Two of these close round a 16.5 mm rubbery cable where it enters the grip of a charging connector, so that a pull of 130 N never reaches the wires. They sit in a tube with a bore of 35.8 mm. Counted from the tube's tail end, four ribs stop them at 30 mm, and two opposite ribs, 2.5 mm wide, reach on to 26 mm to keep them from turning; all ribs leave 32 mm free between them. A nut follows from the tail. With its shoulder home on the tube's end, its inner cone narrows from 34.4 mm at 21.5 mm depth to 32.2 mm at 17.5 mm, and pushes inward with about 500 N. The parts work at -20 to +45 °C, and 40,000 are needed a year.

The nut's push has to become a squeeze on the cable. Each part is therefore half a ring with an outer cone of about 15° that fits the nut's. With friction, 500 N along the axis gives roughly 1,000 N of squeeze. As long as the halves leave a gap, a pull on the cable draws them deeper into the nut, so the grip tightens.

Inside, three teeth stand 0.8 mm proud of the 16.5 mm bore and bite into the jacket. The halves leave 0.8 mm between them, so that they can close further on a thin cable. For this, each half's cone stands 0.4 mm outward from the bore's centre, away from the split. With a centred cone the nut's shoulder would meet the tube just as the cones fit all round, and take the rest of the push, while the halves' ends would jam in any narrower part of the nut. Set outward, the cone meets the nut about 1.5 mm before the shoulder seats, and the nut can close the whole gap.

A disc, 35.2 mm across and 4 mm thick, rests on the four stop ribs. Notches at its ends take the two longer ribs, with 0.8 mm to spare on each side so that the halves can still move together.

Glass-filled polyamide is stiff enough for the teeth. Both halves come from one two-plate mould, whose core forms the toothed saddle.

The part in build123d (millimetres):

```python
"""Cable clamp, one of two like halves. z runs along the cable toward the tube's tail end, which lies at z = 80."""

from build123d import *

CABLE_D = 16.5
TAIL_THREAD = 39
CLAMP_AT, CLAMP_END, CLAMP_R, CLAMP_T, CLAMP_GAP, BITE = 50, 67, 17.6, 4, 0.8, 0.8  # cable clamp
CONE_AT, CONE_R, CONE_DROP, STOP_R, STOP_W = 58.5, 17.2, 1.1, 16, 2.5  # its 15 degree cone, and the ribs that hold it


def turned(*points, arc=360):
    """A profile of (r, z) points, revolved about z."""
    with BuildPart() as body:
        with BuildSketch(Plane.XZ):
            Polygon(*points, align=None)
        revolve(axis=Axis.Z, revolution_arc=arc)
    return body.part


def slab(face, start, end, draft=0):
    """A face extruded along z; it shrinks by the draft on its way."""
    with BuildPart() as body:
        with BuildSketch(Plane.XY.offset(start)):
            add(face)
        extrude(amount=end - start, taper=draft)
    return body.part


def block(width, y0, y1):
    with BuildSketch() as face, Locations((0, (y0 + y1) / 2)):
        Rectangle(width, abs(y1 - y0))
    return face.sketch


def key_ways():
    with BuildPart() as ways, PolarLocations(STOP_R + 2, 2):
        add(slab(block(4.8, -STOP_W / 2 - CLAMP_GAP, STOP_W / 2 + CLAMP_GAP), CLAMP_AT - 1, CLAMP_AT + CLAMP_T + 1))
    return ways.part


bore, hub, disc, cone = CABLE_D / 2, CABLE_D / 2 + 2.8, CLAMP_AT + CLAMP_T, CONE_AT + CLAMP_T
teeth = [p for s in (CLAMP_END - 2.5, CLAMP_END - 7, CLAMP_END - 11.5) for p in ((bore, s + 1.5), (bore - BITE, s), (bore - BITE, s - 0.6), (bore, s - 0.8))]
with BuildPart() as clamp:
    add(turned((bore, CLAMP_AT - 0.3), (STOP_R - 0.5, CLAMP_AT), (CLAMP_R, CLAMP_AT), (CLAMP_R, disc - 0.3), (hub, disc),
               (hub, CLAMP_END - 0.1), (bore, CLAMP_END), *teeth, arc=180))
    # the cone stands outward by half the gap, so that the nut can close the halves before it seats
    add(Pos(0, CLAMP_GAP / 2) * turned((hub - 1, CONE_AT - 0.2), (CONE_R, CONE_AT), (CONE_R - CONE_DROP, cone), (hub - 1, cone + 0.2), arc=180))
    add([slab(block(TAIL_THREAD, -1, CLAMP_GAP / 2), CLAMP_AT - 1, CLAMP_END), key_ways()], mode=Mode.SUBTRACT)

result = clamp.part
```
